A hollow motor shaft needs one part at its rear end that clamps a ball bearing's inner ring and carries a magnetic encoder ring. Zero is the bearing's rear face, rearward positive.

- Shaft: M25 x 0.5 external thread from 0.9 to 3.5 mm, where the shaft ends in a 0.4 mm chamfer.
- Bearing inner ring: 25 mm bore, 27.4 mm outside.
- Encoder ring: 44 x 30 x 0.8 mm, glued on, its rear face at 3.5 mm. A fixed sensor reads it across 0.8 mm.
- Fixed brake body: rear face at 1.2 mm, with lugs behind it that leave a 45 mm circle free. The heads of its three M2 screws reach 2.2 mm and leave a 44.8 mm circle free.

The part turns at 3,030 rpm and takes up to 100 N of axial thrust. It must be tightened from the rear. The space is dry and closed. Quantity: 1,000 a year.

One nut can do both jobs, and there are only 3.5 mm of length for them. It is turned from 430 stainless, which does not rust in the closed space and, being magnetic, backs the ring's poles.

The thread runs the full length and meets 2.2 mm of full shaft thread, ample for 100 N. The front boss is 27.4 mm across, so it presses on the bearing's inner ring and nothing else. Behind it, a flange 44 mm across and 1 mm thick carries the magnetic ring. It clears the brake body by 0.5 mm in front, the lugs by 0.5 mm all round and the screw heads by 0.4 mm. A 29.98 mm register centres the ring for gluing.

If the flange wobbles, the sensor's gap changes on every turn. Thread, clamping face, the flange's rear face and the register are therefore cut in one chucking, the last two with a grooving tool before the part is cut off. Eight holes, 1.2 mm across and 1 mm deep, in the rear face take a pin spanner. Medium thread locker keeps the nut from turning as the motor reverses, which would free the bearing and shift the encoder's angle.

CAD program (build123d, mm):

```python
"""Motor encoder hub. A nut, M25 x 0.5: it clamps the rear bearing and carries the encoder ring.

The bearing's rear face, the brief's zero, is at z = 41.2 here; z rises toward the rear."""

from build123d import *

RING_PLAY = 0.02
JOURNAL_D = 25
BEARING_W = 4
BEARING_RING = 1.2
REAR_BEARING_Z = 37.2
RING_T = 0.8
MOTOR_RING_BORE, MOTOR_RING_D, MOTOR_HUB_Z, MOTOR_RING_Z = 30, 44, 42.9, 43.9
MOTOR_HUB_HOLES, MOTOR_HUB_PCD, MOTOR_HUB_HOLE_D, MOTOR_HUB_HOLE_DEPTH = 8, 27.5, 1.2, 1  # for a pin spanner
SHAFT_END_Z = MOTOR_RING_Z + RING_T
CLAMP_Z = REAR_BEARING_Z + BEARING_W
MOTOR_HUB_OUTSIDE = [(JOURNAL_D + 2 * BEARING_RING, CLAMP_Z, 0.1), (JOURNAL_D + 2 * BEARING_RING, MOTOR_HUB_Z), (MOTOR_RING_D, MOTOR_HUB_Z, 0.1),
                     (MOTOR_RING_D, MOTOR_RING_Z), (MOTOR_RING_BORE - RING_PLAY, MOTOR_RING_Z), (MOTOR_RING_BORE - RING_PLAY, SHAFT_END_Z, 0.3)]
MOTOR_HUB_INSIDE = [(JOURNAL_D, CLAMP_Z, 0.1), (JOURNAL_D, SHAFT_END_Z, 0.1)]


def chamfered(outside, inside):
    """The (radius, station) corners of a turned shape with its chamfers: those of the outside, and those of the bore."""
    rows = [*outside, *inside[::-1]]
    points = [Vector(row[0] / 2, row[1]) for row in rows]
    corners = []
    for k, (row, p) in enumerate(zip(rows, points)):
        near = (points[k - 1], points[(k + 1) % len(rows)])
        corners.append([p + (q - p).normalized() * row[2] for q in near] if len(row) > 2 else [p])
    flat = lambda some: [(p.X, p.Y) for corner in some for p in corner]
    return flat(corners[:len(outside)]), flat(corners[len(outside):])[::-1]


def half_section(outside, inside):
    outer, inner = chamfered(outside, inside)
    with BuildSketch(Plane.XZ) as section:
        with BuildLine():
            Polyline(*outer, *inner[::-1], close=True)
        make_face()
    return section.sketch


def bolt_circle(z, pcd, count, d, start=0):
    with BuildSketch(Plane.XY.offset(z)) as holes:
        with PolarLocations(pcd / 2, count, start):
            Circle(d / 2)
    return holes.sketch


with BuildPart() as hub:
    revolve(half_section(MOTOR_HUB_OUTSIDE, MOTOR_HUB_INSIDE), Axis.Z)
    extrude(bolt_circle(SHAFT_END_Z, MOTOR_HUB_PCD, MOTOR_HUB_HOLES, MOTOR_HUB_HOLE_D), -MOTOR_HUB_HOLE_DEPTH, mode=Mode.SUBTRACT)

result = hub.part
```
